When the disconnector opens, an insulating shutter slides over the hole in the busbar room's floor. A guide along each side edge has to keep it down and straight. Both sides use the same part: 800 a year.

Take the shutter's side edge, at its underside, as datum. The shutter is 5 mm thick and travels 124 mm along that edge on a fixed board 401 mm long. The opening begins 14 mm inside the edge and must stay free. Near the board's rear end a steel cheek stands 17 mm outside the edge. The board can take screws only near its two ends, where M5 nuts sit 8 mm outside the edge and 379 mm apart.

In service a bare 12 kV blade stands 56 mm inside the edge, about midway along the board. Bare live parts need 125 mm of air to metal. The loads are light. Expect condensation, and leave no gap that passes a 12.5 mm ball.

The guide reaches to within 46 mm of a live blade. In metal it would break the 125 mm rule, so it is GPO-3, a glass-polyester board that resists tracking when damp. At 800 a year I saw strips and mill the rebate, without a mould.

The bar is 401 mm long, as the board under it, 25 mm wide and 10 mm high. The rebate is 5.6 mm high over the 5 mm shutter, and its wall stands 0.6 mm from the shutter's edge. This lets the shutter slide freely, and leaves no gap near 12.5 mm.

A lip 4.4 mm thick laps 10 mm over the shutter and ends 4 mm short of the opening. The back stays 2 mm clear of the steel cheek.

Two 5.5 mm holes, 379 mm apart, lie in the full-height part, 7 mm from the back. They are symmetrical about the middle, so the same bar, turned round, serves the other side.

The model, in FreeCAD:

```python
"""Shutter guide. A rebated bar over the shutter's edge, its back on x = 0."""

import FreeCAD as App
import Part
from FreeCAD import Vector

DEPTH = 1200
RAIL_Y = 1110
RELAY_DEPTH = 400
SHEET = 2
CENTRE_X = 610
PHASE_PITCH = 210
PHASE_X = [CENTRE_X + k * PHASE_PITCH for k in (-1, 0, 1)]
BASE_W = 592
ROOM_FRONT = (RELAY_DEPTH + SHEET, 755)
ROOM_REAR = (RAIL_Y + 2, DEPTH - 8)
BARRIER_T, BARRIER_LAP, BARRIER_OFF = 5, 22, 55
BARRIER_Y, OPENING_X = (ROOM_FRONT[1] - BARRIER_LAP, ROOM_REAR[0] + BARRIER_LAP), (PHASE_X[0] - BARRIER_OFF, PHASE_X[2] + BARRIER_OFF)
SHUTTER_LAP = 14
SHUTTER_PLAY = 0.6
SHUTTER_GUIDE, SHUTTER_GUIDE_IN, SHUTTER_GUIDE_SCREW = (25, 10), 2, 7  # its section, and its distances from the cheek and to its screws
SHUTTER_GUIDE_X = [CENTRE_X + side * (BASE_W / 2 - SHUTTER_GUIDE_IN) for side in (-1, 1)]
BARRIER_ROWS = (BARRIER_Y[0] + BARRIER_LAP / 2, BARRIER_Y[1] - BARRIER_LAP / 2)
CLEAR = {3: 3.4, 4: 4.5, 5: 5.5, 6: 6.6, 8: 9, 10: 11, 12: 13.5}


def both(size):
    return (-size / 2, size / 2)


def extent(span):
    return span[1] - span[0]


def block(xs, ys, zs):
    return Part.makeBox(extent(xs), extent(ys), extent(zs), Vector(xs[0], ys[0], zs[0]))


SHUTTER_REBATE = (OPENING_X[0] - SHUTTER_LAP - SHUTTER_PLAY - SHUTTER_GUIDE_X[0], BARRIER_T + SHUTTER_PLAY)  # from the guide's back, and high

(wide, high), ys = SHUTTER_GUIDE, both(extent(BARRIER_Y))
part = block((0, wide), ys, (0, high))
part = part.cut(block((SHUTTER_REBATE[0], wide), ys, (0, SHUTTER_REBATE[1])))
for y in both(extent(BARRIER_ROWS)):
    part = part.cut(Part.makeCylinder(CLEAR[5] / 2, high, Vector(SHUTTER_GUIDE_SCREW, y, 0)))

result = part
Part.show(result)
```
